- The large pulley on a countershaft between two belt stages that turn a robot's tool; 3,000 a year.
- Datum: top of the shaft's Ø13 collar, on which the pulley rests.
- Shaft seat: Ø10.03, with a key 3 mm wide and 8 mm long, 1.2 mm proud.
- Still bearing housing, Ø34, round the shaft: its top is 0.5 mm below the datum.
- A fixed plate lies 6 mm below the datum. The next pulley sits 8 mm above it.
- Belt: 3GT, 9 mm wide, its middle 2 mm above the datum, driven by 20 teeth at 3.6:1. The other pulley guides it sideways, between rims 14 mm apart with the belt's place in their middle.
- Peak torque 3.3 N m, in both directions, without play.

The belt has to run partly beside the bearing housing, so the pulley is a cup. It is 12 mm high, with a recess Ø37 × 4 mm in its underside. The recess clears the Ø34 housing by 1.5 mm all round and by 0.5 mm at its top. The pulley ends 2 mm above the fixed plate.

A ratio of 3.6 on 20 teeth gives 72. It is turned from 3GT bar in 6061-T6. The 12 mm of teeth leave a centred belt 1.5 mm on each side, and the other pulley guides it, so there are no rims. But rims 14 mm apart let the belt wander (14 - 9) / 2 = 2.5 mm, and it can hang 1 mm over the edge of these teeth. The other pulley's designer is therefore asked to bring its rims to 11 mm apart, about the same middle: the belt then wanders 1 mm and stays on the teeth, 0.5 mm from their edge. The next pulley on the countershaft is the same part as that other pulley, but its belt is 12 mm wide. It must keep its rims 14 mm apart, so the same designer is asked to make the two separate parts.

Torque reverses at every move. The Ø10 bore is 0.03 mm under the shaft's seat, and this press fit removes the play. The broached keyway backs it up: 3.3 / 0.005 = 660 N on 5 × 1.2 mm is about 110 MPa.

The part in CadQuery (millimetres):

```python
"""Counter pulley. Its underside is at z = 0; the brief's datum, the floor of the recess, is at z = 4."""

import math
import cadquery as cq

LEAD_IN = 0.5


def circle_of(d, count, start=0):
    """Evenly spaced points on a bolt circle."""
    return at_angles(d, [start + k * 360 / count for k in range(count)])


def at_angles(d, angles):
    return [(d / 2 * math.cos(math.radians(a)), d / 2 * math.sin(math.radians(a))) for a in angles]


BELT_PITCH = 3
PITCH_LINE = 0.38
BELT_TOOTH = 1.14
GROOVE_R, GROOVE_MOUTH, CREST_FILLET = 0.85, 2.28, 0.25  # 3GT groove: round bottom, rounded crests
LARGE_TEETH = 72


def tip_d(teeth):
    return teeth * BELT_PITCH / math.pi - 2 * PITCH_LINE


COUNTER_BEARING = (10, 26, 8)
PULLEY_KEY_WIDTH, PULLEY_KEYWAY = 3, 1.4
COUNTER_PULLEY_H = 12
COUNTER_PULLEY_RECESS = (37, 4)


def tangents(circles):
    """The straight runs of a string drawn anticlockwise round circles (x, y, radius); a negative radius is a hollow."""
    runs = []
    for (x0, y0, r0), (x1, y1, r1) in zip(circles, circles[1:] + circles[:1]):
        out = math.atan2(y1 - y0, x1 - x0) - math.acos((r0 - r1) / math.hypot(x1 - x0, y1 - y0))
        way_x, way_y = math.cos(out), math.sin(out)
        runs.append(((x0 + way_x * r0, y0 + way_y * r0), (x1 + way_x * r1, y1 + way_y * r1)))
    return runs


def string_outline(circles):
    """The outline of that string."""
    runs = tangents(circles)
    outline = cq.Workplane("XY").moveTo(*runs[0][0])
    for (_, end), (following, _) in zip(runs, runs[1:] + runs[:1]):
        outline = outline.lineTo(*end).tangentArcPoint(following, relative=False)
    return outline.close()


def toothed(teeth):
    """The section of 3GT pulley bar."""
    bottom, crest = tip_d(teeth) - 2 * (BELT_TOOTH - GROOVE_R), tip_d(teeth) - 2 * CREST_FILLET
    half = math.degrees(GROOVE_MOUTH / crest)
    grooves = zip(circle_of(crest, teeth, -half), circle_of(bottom, teeth), circle_of(crest, teeth, half))
    return string_outline([c for before, middle, after in grooves for c in ((*before, CREST_FILLET), (*middle, -GROOVE_R), (*after, CREST_FILLET))])


recess_r, recess_depth = COUNTER_PULLEY_RECESS[0] / 2, COUNTER_PULLEY_RECESS[1]
bore_r = COUNTER_BEARING[0] / 2

# The recess and the bored seat with its lead-in
bore = (
    cq.Workplane("XZ")
    .polyline([
        (0, 0),
        (recess_r, 0),
        (recess_r, recess_depth),
        (bore_r + LEAD_IN, recess_depth),
        (bore_r, recess_depth + LEAD_IN),
        (bore_r, COUNTER_PULLEY_H),
        (0, COUNTER_PULLEY_H),
    ])
    .close()
    .revolve(360, (0, 0), (0, 1))
)
keyway = cq.Workplane("XY").box(bore_r + PULLEY_KEYWAY, PULLEY_KEY_WIDTH, COUNTER_PULLEY_H, centered=(False, True, False))

pulley = toothed(LARGE_TEETH).extrude(COUNTER_PULLEY_H).cut(bore).cut(keyway)

result = pulley
```
